Design the front cover of a 10 kg pool robot, by which its owner also hauls it out of the water: 150 N forward at X 222, Z 160, with X measured forward from mid-wheelbase and Z up from the floor. It rests on a shelf at Z 188 with screw places at X 140, Y ±48 and ±108, and on a post whose top is at X 196, Y 0, Z 125; it meets side panels at Y ±140, narrowing to ±116 at Z 132, and a lid above, leaves the lid's 30 mm wide latch free at X 144, and clears brushes 106 mm across on an axis at X 189, Z 51, and a foam float that fills X 125 to 167, Y ±100, Z 123 to 177. An 8 mm cable with a 15 mm plug enters from inside the grip's recess at X 195, Y -85, Z 141, a trim piece is bonded to each front corner, and 30,000 a year will live in sun and chlorinated water.

The grip and the cover can be one piece, so the pull needs no joint between them. I mould it in ASA with 3 mm walls, for sun and pool water.

A scoop sinks into the top, and the bow's front lip left ahead of it is the handle. Two openings of 22.5 x 68 mm in the scoop's floor let fingers, or a pole's hook, pass round the lip. The cable comes out along the right one, 13 mm above the floor, so hand and hook belong in the left. Four bosses reach down to the shelf. A fifth screw goes through the scoop's floor into the post, close behind the handle, so the shelf doesn't take the whole pull.

A step at the scoop's right end gives the cable an upright wall with a 16 mm hole, which passes the plug. It needs the mould's only side core. The trim pieces sit in recesses 1.4 mm deep, each with two peg holes.

The part in CadQuery (millimetres):

```python
"""Nose."""

import math
import cadquery as cq

SIDES = (1, -1)  # left, right
SEAM = 0.6
DRAFT = 0.8
SCREW_D = 4.2
BOSS_D = 8.6
PILOT_SHARE = 0.79
NOSE_SCREWS = [(140, side * y) for y in (48, 108) for side in SIDES]
HANDLE_SCREW = (196, 125)
SHELF_Z = 185
SHELF_X = 145
SLEEVE_HOLE = 16
NOSE_ENTRY = (195, -85, 141)
WALL = 3
HULL_EDGE = 150
HULL = [(-225, 212, -225, 202), (-110, 234, -110, 219), (0, 244, 0, 229), (65, 243, 62, 228), (122, 233, 115, 219),
        (172, 213, 158, 202), (214, 184, 188, 177), (234, 140, 212, 137), (233, 85, 218, 85), (204, 5, 197, 5)]
SEAT = [(-230, 237), (-140, 239), (-50, 240), (30, 236), (90, 228), (130, 216), (150, 209), (185, 204), (260, 202)]  # where the lid shuts
NOSE_SEAM = [(131, 300), (133, 232), (140, 214), (140, 205), (138, 190), (129, 163), (118, 136), (110, 118), (110, 0)]  # (y, z)
BRUSH_BAY = [(130, 134, 24), (134, 0, 0)]  # (y, z)
NOSE_BACK_X = 132
SCOOP = [(150, 240), (154, 202), (161, 198), (163, 190), (170, 186), (172, 168), (181, 154), (182.5, 128), (207, 128), (211, 156), (240, 190), (243, 240)]
SCOOP_PLAN = [(140, 101, 0), (190, 97, 60), (222, 82, 18), (224, 0, 0)]
FINGER_SLOT = [(183.5, 8), (206, 8), (206, 76), (183.5, 76)]
INSERT, INSERT_PEGS = [(183, 133), (193, 106), (224, 93), (211, 125)], [(195, 119), (210, 111)]
LATCH_W = 30


def spot(axis, u, v, h):
    """The point (u, v) of a sketch that lies across the axis at h."""
    return cq.Vector(*{"x": (h, u, v), "y": (u, h, v), "z": (u, v, h)}[axis])


def rounded(corners, radii):
    """A closed outline through the corners, each rounded by its radius."""
    ends, arcs = [], []
    for a, b, c, r in zip(corners[-1:] + corners[:-1], corners, corners[1:] + corners[:1], radii):
        u, v = (a - b).normalized(), (c - b).normalized()
        half = u.getAngle(v) / 2
        reach = r / math.tan(half) if r else 0
        ends.append((b + u * reach, b + v * reach))
        arcs.append([cq.Edge.makeThreePointArc(ends[-1][0], b + (u + v).normalized() * (r / math.sin(half) - r), ends[-1][1])] if r else [])
    return cq.Wire.assembleEdges([e for arc, a, b in zip(arcs, ends, ends[1:] + ends[:1]) for e in (*arc, cq.Edge.makeLine(a[1], b[0]))])


def inset(points, by):
    """The polygon with each side moved inward; also +1 for each outside corner and -1 for each inside one."""
    p = [cq.Vector(q[0], q[1], 0) for q in points]
    turn = math.copysign(1, sum(a.cross(b).z for a, b in zip(p, p[1:] + p[:1])))
    normals = [cq.Vector(0, 0, turn).cross((b - a).normalized()) for a, b in zip(p, p[1:] + p[:1])]
    pairs = list(zip(normals[-1:] + normals[:-1], normals))
    moved = [b + (m + n) * (by / (1 + m.dot(n))) for b, (m, n) in zip(p, pairs)]
    return [(b.x, b.y) for b in moved], [math.copysign(1, m.cross(n).z * turn) for m, n in pairs]


def prism(axis, points, start, end, radius=0, draft=0, less=0, true_at=None):
    """An outline (u, v) or (u, v, radius), made smaller by less, drawn along the axis. It narrows toward end by draft and has its size at true_at."""
    radii = [p[2] if len(p) > 2 else radius for p in points]
    radii = [max(r - less * way, 0.5) if r else 0 for r, way in zip(radii, inset(points, 0)[1])]
    slope = math.copysign(1, end - start) * math.tan(math.radians(draft))
    wires = [rounded([spot(axis, *p, h) for p in inset(points, less + slope * (h - (start if true_at is None else true_at)))[0]], radii) for h in (start, end)]
    if draft:
        return cq.Workplane(obj=cq.Solid.makeLoft(wires, True))
    return cq.Workplane(obj=cq.Solid.extrudeLinear(wires[0], [], spot(axis, 0, 0, end - start)))


def both_halves(half):
    """A plan outline from its left half."""
    return half + [(p[0], -p[1], *p[2:]) for p in reversed(half) if p[1]]


def both_sides(half):
    """A front outline (y, z) from its left half."""
    return half + [(-p[0], *p[1:]) for p in reversed(half)]


def pegs(points, start, end, d, draft):
    """Round bosses, pins or holes, d across at start, that widen toward end by draft."""
    length = end - start
    top = d / 2 + length * math.tan(math.radians(draft))
    return cq.Workplane(obj=cq.Compound.makeCompound(
        [cq.Solid.makeCone(d / 2, top, length, cq.Vector(x, y, start)) for x, y in points]))


def closed(edge, *corners):
    """An outline from a curve and the corners that lead back to its start."""
    points = [edge.endPoint(), *(cq.Vector(*c) for c in corners), edge.startPoint()]
    return cq.Wire.assembleEdges([edge, *(cq.Edge.makeLine(a, b) for a, b in zip(points, points[1:]))])


def hull(w):
    """The rounded bow and waistline that the nose and both flanks share."""
    steps = [sum(math.dist(a[:2], b[:2]) for a, b in zip(HULL[:i], HULL[1:])) for i in range(len(HULL))]
    sections = []
    for k in range(-6, 7):
        y = 27.5 * k
        u = abs(y) / HULL_EDGE
        share, rate = 0.4 * u**2 + 0.6 * u**6, (0.8 * u + 3.6 * u**5) / HULL_EDGE
        row = [cq.Vector(x0 + (x1 - x0) * share, y, z0 + (z1 - z0) * share) for x0, z0, x1, z1 in HULL]
        inward = [cq.Vector(0, 1, 0).cross((row[min(i + 1, len(row) - 1)] - row[max(i - 1, 0)]).normalized()) for i in range(len(row))]
        row = [p + n * (w * math.hypot(1, rate * math.dist(r[:2], r[2:]))) for p, n, r in zip(row, inward, HULL)]
        sections.append(closed(cq.Edge.makeSpline(row, parameters=steps), (190, y, -20 - w), (-240 - w, y, -20 - w)))
    return cq.Workplane(obj=cq.Solid.makeLoft(sections))


def seat(w):
    """All that lies under the face on which the lid shuts; that face is crowned 2 degrees to each side."""
    def section(y):
        rise = (140 - abs(y)) * math.tan(math.radians(2)) - w
        return closed(cq.Edge.makeSpline([cq.Vector(x, y, z + rise) for x, z in SEAT]), (SEAT[-1][0], y, -40), (SEAT[0][0], y, -40))
    return cq.Workplane(obj=cq.Solid.makeLoft([section(y) for y in (-220, -80, 80, 220)], True))


def bow(w):
    """The nose with the scoop behind its handle; a step at the scoop's right end takes the cable's sleeve."""
    _, y, z = NOSE_ENTRY
    scoop = (
        prism("y", SCOOP, -130, 130, radius=3.5, less=-w)
        .intersect(prism("z", both_halves(SCOOP_PLAN), 245, 110, draft=7, less=-w, true_at=170))
        .cut(prism("z", [(160, -140), (240, -140), (240, y + WALL), (160, y + WALL)], 100, z + 19 - w, draft=0.6, less=w, true_at=z))
    )
    body = hull(w).intersect(seat(w)).cut(scoop)
    if w:
        return body
    # Only the outer skin has the scoop's rim rounded
    rim = cq.Vector(207, -91, 185)
    return body.edges().sort(lambda edge: (edge.positionAt(0.5) - rim).Length)[0].fillet(3)


nose = (
    bow(0)
    .intersect(prism("x", both_sides(NOSE_SEAM), NOSE_BACK_X, 260, less=SEAM))
    .cut(bow(WALL))
    .cut(prism("x", both_sides(BRUSH_BAY), 214, 290))
    .cut(cq.Workplane("XY").box(190, 300, 150, centered=False).translate((100, -150, -30)))
)
bosses = pegs(NOSE_SCREWS, SHELF_Z + 3, 230, BOSS_D, DRAFT)
nose = nose.union(bosses.intersect(seat(WALL / 2)).intersect(hull(WALL / 2)))
# The cored holes in which the screws form their thread
nose = nose.cut(pegs(NOSE_SCREWS, SHELF_Z + 3, 212, round(PILOT_SHARE * SCREW_D, 1), -0.55))

# Seats for the corner inserts, the way for the latch and the screw into the brush support
insert_seat = prism("z", INSERT, 140, 220, radius=3, draft=-0.6, true_at=163).cut(hull(1.4))
nose = nose.cut(insert_seat.mirror("XZ", union=True))
nose = nose.cut(pegs([(x, side * y) for x, y in INSERT_PEGS for side in SIDES], 150, 220, 2.4, 0.6))
latch_way = (
    cq.Workplane("XY")
    .box(SHELF_X + 17 - 120, LATCH_W + 12, 60, centered=(False, True, False))
    .edges("|Z")
    .fillet(2)
    .translate((120, 0, 170))
)
nose = nose.cut(latch_way)
nose = nose.cut(cq.Workplane("XY", origin=(HANDLE_SCREW[0], 0, 115)).circle((SCREW_D + 0.6) / 2).extrude(20))

# The scoop's floor is open, so that fingers or a pole's hook pass round the handle
nose = nose.cut(prism("z", FINGER_SLOT, 115, 135, radius=6).mirror("XZ", union=True))

# Hole for the cable's sleeve
x, y, z = NOSE_ENTRY
nose = nose.cut(cq.Workplane("XZ", origin=(x, y - 1, z)).circle(SLEEVE_HOLE / 2).extrude(-(WALL + 2)))

result = nose
```
